Ten read heads ride on one swinging block, moved by a coil at its tail. Datum: pivot axis, x toward the heads, z = 0 at the block's underside.

- Five disks, 1.27 mm thick at 3.27 pitch, the lowest from z = 1.4. Arms reach between and outside them.
- Heads: swaged into 2 mm holes at x = 37.5.
- Pivot sleeve: 11.1 mm, bonded, with a 12.3 mm flange at the top.
- Coil: z = 7.1 to 9.8, a trapezoid from x = -10.5 (half width 3.9) to -26.5 (12.7), bonded. The magnets leave 4 mm around its mid-height.
- Rubber stops, 7 mm across, 24 mm from the axis, meet the tail at 139.6 degrees either side of the arms.
- A 1 x 4 mm steel pin, bonded 28.4 mm from the axis at 210.3 degrees. It stands 1.3 mm out below the fork.
- Inertia latch: the parked fork's heel pushes its leg, 29 mm from the axis at 195 degrees, and so turns its hook in before the pin's lower end.
- Head preamplifier: 9 mm wide and 14 high, bonded to the hub's flat at y = -7.3.
- Low inertia, no loose particles, little machining; 1,000,000 a year.

Inertia and cleanliness rule this piece, and machining has to be short. A die casting in aluminium A380 gives the outline, the coil fork and a tapered window through the arms. Only the end faces, the bores and five slots are then cut. Electroless nickel seals the cut faces against shedding.

The slots are 2.47 mm high and leave six arms of 0.8 mm, each 0.6 mm from its disk. They stop at an 8.8 mm radius, so the hub stays whole round the pivot. The window removes metal between hub and head holes, where the arms are widest.

The fork is as thick as the coil, 2.7 mm, which leaves 0.65 mm to each magnet. Its sides run radially at 148 and 212 degrees, so they meet the round stops squarely. A 12.6 mm counterbore, 1 mm deep, seats the pivot's flange and so sets the height of all the heads. The steel pin has a 1.05 mm hole near the fork's outer end.

The model, in FreeCAD:

```python
"""Arm block."""

import FreeCAD as App
import Part
from FreeCAD import Vector
from math import copysign, cos, radians, sin, tan


def polar(centre, r, angle):
    return centre[0] + r * cos(radians(angle)), centre[1] + r * sin(radians(angle))


def both_sides(half):
    """Corners from one side of the first axis, closed by their mirror image."""
    return half + [(x, -y, *r) for x, y, *r in reversed(half)]


DISKS = 5
DISK_T = 1.27
SPACER_T = 2
DISK_PITCH = DISK_T + SPACER_T
DISK_Z = [8.15 + k * DISK_PITCH for k in range(DISKS)]
PIVOT_D = 11.1
FLANGE_BORE = 12.6
FLANGE_DEPTH = 1
ARM_T, ARM_TIP, HUB_R, HUB_FLAT = 0.8, 40, 8.8, 7.3
ARM_Z = [DISK_Z[0] - (SPACER_T + ARM_T) / 2 + k * DISK_PITCH for k in range(DISKS + 1)]
ARM_HEIGHT = DISKS * DISK_PITCH + ARM_T
SWAGE_X = 37.5
SWAGE_D = 2
ARM_WINDOW = both_sides([(33, 1.1, 0.8), (8.5, 4.4, 2)])
FORK_R, FORK_ANGLE = 30, 32
FORK = [(ARM_TIP, 2.2, 1), (5, HUB_FLAT), (-5, HUB_FLAT), (*polar((0, 0), 12, 180 - FORK_ANGLE), 3)]
FORK_HEAD = [(27.5, 15, 0.4), (29.9, 15, 0.4), (30.2, 25, 8), (30, 33.6, 0.8), (26.5, FORK_ANGLE, 2)]  # radius and angle: the heel, and room for the bias pin
ARM = [*FORK, (*polar((0, 0), FORK_R, 180 - FORK_ANGLE), 0.4), (-25.4, 12.13, 0.5), (-10.45, 3.9, 2), (-10.45, -3.9, 2), (-26.55, -12.76, 3),
       *[(*polar((0, 0), r, 180 + a), corner) for r, a, corner in FORK_HEAD], *both_sides(FORK)[len(FORK):]]
BIAS_R = 28.4
BIAS_ANGLE = 30.3
BIAS_HOLE = 1.05
BIAS_AT = polar((0, 0), BIAS_R, 180 + BIAS_ANGLE)
SEAT = 7.7  # underside of the magnets' lower yoke, a height in the drive like DISK_Z and ARM_Z
YOKE_T = 3.5
POST_L = 8
COIL_T = 2.7
COIL_Z = SEAT + YOKE_T + (POST_L - COIL_T) / 2
FORK_Z = COIL_Z - ARM_Z[0]
PARTING_Z = FORK_Z + COIL_T
DRAFT = 1
CORE_DRAFT = 1.5


def outline(corners, z, inset=0):
    """A wire through counterclockwise corners (x, y) or (x, y, radius), moved inward by inset."""
    points = [Vector(c[0], c[1], z) for c in corners]
    bends = []
    for i, (p, corner) in enumerate(zip(points, corners)):
        before = p - points[i - 1]
        after = points[(i + 1) % len(points)] - p
        n1 = Vector(-before.y, before.x, 0).normalize()
        n2 = Vector(-after.y, after.x, 0).normalize()
        mitre = (n1 + n2) * (1 / (1 + n1.dot(n2)))
        if len(corner) == 3:
            r = copysign(corner[2], n1.cross(n2).z)  # negative in an inside corner
            centre = p + mitre * r
            bends.append([centre - n * (r - inset) for n in (n1, (n1 + n2).normalize(), n2)])
        else:
            bends.append([p + mitre * inset])
    edges = []
    for i, bend in enumerate(bends):
        if len(bend) == 3:
            edges.append(Part.Arc(*bend).toShape())
        edges.append(Part.LineSegment(bend[-1], bends[(i + 1) % len(bends)][0]).toShape())
    return Part.Wire(edges)


def prism(corners, end, draft):
    """A drafted prism from the parting level to end; it narrows away from the parting."""
    inset = abs(end - PARTING_Z) * tan(radians(draft))
    return Part.makeLoft([outline(corners, PARTING_Z), outline(corners, end, inset)], True, True)


def die_half(end, hub_from):
    """The casting on one side of the parting; from hub_from to end only the round hub is left behind the pivot."""
    height = abs(end - PARTING_Z)
    end_r = HUB_R - height * tan(radians(DRAFT))
    if end > PARTING_Z:
        hub = Part.makeCone(HUB_R, end_r, height, Vector(0, 0, PARTING_Z))
    else:
        hub = Part.makeCone(end_r, HUB_R, height, Vector(0, 0, end))
    behind = Part.makeBox(40, 40, abs(end - hub_from), Vector(-40, -20, min(end, hub_from))).cut(hub)
    return prism(ARM, end, DRAFT).cut(behind).cut(prism(ARM_WINDOW, end, -CORE_DRAFT))


block = die_half(ARM_HEIGHT, PARTING_Z).fuse(die_half(0, FORK_Z))

for k in range(DISKS):
    z = ARM_T + k * DISK_PITCH
    sides = Part.makePolygon([
        Vector(0, -HUB_R, z),
        Vector(ARM_TIP + 1, -HUB_R, z),
        Vector(ARM_TIP + 1, HUB_R, z),
        Vector(0, HUB_R, z),
    ])
    arc = Part.Arc(Vector(0, HUB_R, z), Vector(HUB_R, 0, z), Vector(0, -HUB_R, z)).toShape()
    slot = Part.Face(Part.Wire(sides.Edges + [arc])).extrude(Vector(0, 0, DISK_PITCH - ARM_T))
    block = block.cut(slot)

for at, d in (((0, 0), PIVOT_D), ((SWAGE_X, 0), SWAGE_D), (BIAS_AT, BIAS_HOLE)):
    block = block.cut(Part.makeCylinder(d / 2, ARM_HEIGHT, Vector(*at, 0)))
block = block.cut(Part.makeCylinder(FLANGE_BORE / 2, FLANGE_DEPTH, Vector(0, 0, ARM_HEIGHT - FLANGE_DEPTH)))

result = block.removeSplitter()
Part.show(result)
```
